At a robot's elbow, this hollow piece turns the corner from the driven joint to the forearm. Its datum is where the elbow's axis crosses the forearm's, at 90°. The elbow's flange meets it 59 mm below the datum, the forearm's flange 66 mm out to the side. Both flanges have a 110.9 mm pilot, 4 mm long, and an 87.6 mm spigot 4.5 mm longer. Each is held by ten M4 screws on a 98 mm circle, in two groups of five at 25° steps, centred on the sides square to both axes, and clocked by an M3 screw from outside.

A plastic lid closes the top on a plane 35.5 mm above the datum, rising 23° toward the forearm. A foam gasket between them lies on the rim, from 110 to 115 mm across. The lid's skirt measures 103.3 mm, and its barbs, 105.4 mm across, catch 3.5 mm below the rim. Inside, a loose cable turn 46 mm wide needs room. The elbow can load it with 195 N m; splashes must stay out. 3,000 a year.

Two large ports at right angles, a wide inside and a slanted top suggest a casting. A sand core shapes the inside, because behind each port's narrower screw ring the room widens again and a steel core couldn't be drawn. A356 in a gravity die suits that core and the volume.

Outside it is two crossing cylinders, 116 and 114 mm across, with a 4 mm blend. The walls are 3.7 mm round the elbow's axis and 5 mm at the forearm's neck. There 195 N m gives only about 4 MPa, so filling the die sets the wall, not strength. Round each port the metal thickens to a ring 20 mm deep, which holds the M4 threads, 10 mm long. Only under the lid, where no screw stands, does the wide inside cut the forearm's ring down to 12 mm. The way out to the forearm cuts the elbow's ring in turn on that side, to 8 mm at its inner edge, but the threads nearby keep their full length.

Pilots, bores and threads are machined. At the top a 104 mm bore guides the lid, and a cut 3.5 mm below the rim, 1.5 mm deep, gives its barbs a clean edge. The forearm's M3 screw passes between two of the M4 screws, as the short neck has no room for it on the lid's side.

The model, in CadQuery:

```python
"""Elbow counterpart."""

from math import cos, radians, sin

import cadquery as cq

ELBOW_OFFSET = 127.8  # upper arm back to the forearm
LEAD_IN = 0.4
FLANGE_ANGLES = [side + step for side in (90, 270) for step in (-50, -25, 0, 25, 50)]
SPIGOT = 4.5
ALIGN_DEPTH = 2.5

# The outside of the T-shaped housing
R = 58
PORT_R = 57
PORT = 66  # axis to the port's rim
MOUTH = 68.8 - ELBOW_OFFSET  # height of the output end
BLEND = 4
WALL = 4.5
RIM = (35.5, 23)  # the cap's rim: height on the axis, slope

# A keyhole connection: ten hexagon screws in a port, and a screw that locks the flange there
THREAD, PITCH = 4, 0.7
BOLT_R = 49
THREAD_DEPTH = 10
PILOT_R = 55.5
RECESS = 4
BORE_R = 44
ALIGN_LENGTH = 16

LID_SEAT_R, LID_LIP, LID_UNDERCUT = 52, 3.5, (1.5, 3)  # the counterpart's bored lip, and the cut under it: deep, high

PORT_PLANE = cq.Plane(origin=(PORT, 0, 0), xDir=(0, 0, 1), normal=(1, 0, 0))
COUNTERPART_FOOT = cq.Plane(origin=(0, 0, MOUTH), xDir=(1, 0, 0), normal=(0, 0, -1))  # the port that takes the elbow's output


def rim_plane(drop=0):
    return cq.Plane(cq.Location((0, 0, RIM[0] - drop), (0, -RIM[1], 0)))


def beyond(plane):
    """Everything on the outer side of a plane"""
    return cq.Workplane(plane).rect(400, 400).extrude(200)


def turned(*corners):
    """A turned piece through (r, z) corners"""
    return cq.Workplane("XZ").polyline(corners).close().revolve(360, (0, 0, 0), (0, 1, 0))


def port_cut(align_r, align_angle):
    """What is machined into a port, whose rim lies on z = 0: pilot recess, bore, ten threads, alignment screw."""
    deep = RECESS + SPIGOT + 1
    bolts = [(BOLT_R * cos(radians(a)), BOLT_R * sin(radians(a))) for a in FLANGE_ANGLES]
    holes = cq.Workplane("XY", origin=(0, 0, -RECESS)).pushPoints(bolts)
    seat = cq.Workplane("YZ", origin=(align_r, 0, -RECESS - ALIGN_DEPTH))
    screw = seat.circle(1.5).extrude(-ALIGN_LENGTH).union(seat.circle(3).extrude(8))
    return (
        turned((0, 0), (PILOT_R + LEAD_IN, 0), (PILOT_R, -LEAD_IN), (PILOT_R, -RECESS),
               (BORE_R, -RECESS), (BORE_R, -deep), (0, -deep))
        .union(holes.circle(THREAD / 2).extrude(-THREAD_DEPTH))
        # drilled two pitches deeper than the thread
        .union(holes.circle((THREAD - PITCH) / 2).extrude(-THREAD_DEPTH - 2 * PITCH))
        .union(screw.rotate((0, 0, 0), (0, 0, 1), align_angle))
    )


def tee():
    """The outer body of a housing"""
    barrel = cq.Workplane(cq.Plane((0, 0, -2 * R), (-1, 0, 0), (0, 0, 1))).circle(R).extrude(4 * R)
    branch = cq.Workplane(cq.Plane((0, 0, 0), (0, 0, -1), (1, 0, 0))).circle(PORT_R).extrude(2 * R)
    return (
        barrel.union(branch)
        .edges("%BSPLINE").fillet(BLEND)
        .cut(beyond(PORT_PLANE))
        .cut(beyond(COUNTERPART_FOOT))
        .cut(beyond(rim_plane()))
    )


def port_room():
    """The cored way from the axis out through the port, narrowed by the ring that takes the screws."""
    ring, wide, narrow = RECESS + THREAD_DEPTH + 6, PORT_R - WALL - 0.5, BORE_R - 1.5
    room = turned((0, 1), (narrow, 1), (narrow, -ring), (wide, -ring - 3), (wide, -PORT), (0, -PORT))
    return room.val().moved(PORT_PLANE.location)


def counterpart_room():
    """The cored inside of the undriven half of the elbow"""
    ring, inner = MOUTH + RECESS + THREAD_DEPTH + 6, R - WALL
    return (
        turned((0, MOUTH - 1), (BORE_R - 1.5, MOUTH - 1), (BORE_R - 1.5, ring),
               (inner + 0.8, ring + 3), (inner + 0.8, R + 10), (0, R + 10))
        .cut(beyond(rim_plane(LID_LIP + 1)))
        .union(cq.Workplane("XY").circle(LID_SEAT_R).extrude(R + 10))
        .union(port_room())
    )


def lip_undercut():
    """The cut under the lip, which is round seen along z"""
    r = LID_SEAT_R + LID_UNDERCUT[0]
    return cq.Workplane(rim_plane(LID_LIP)).ellipse(r / cos(radians(RIM[1])), r).extrude(-LID_UNDERCUT[1])


result = (
    tee()
    .cut(counterpart_room())
    .cut(lip_undercut())
    .cut(port_cut(align_r=56.4, align_angle=102.5).val().moved(PORT_PLANE.location))
    .cut(port_cut(align_r=57.4, align_angle=180).val().moved(COUNTERPART_FOOT.location))
)
```
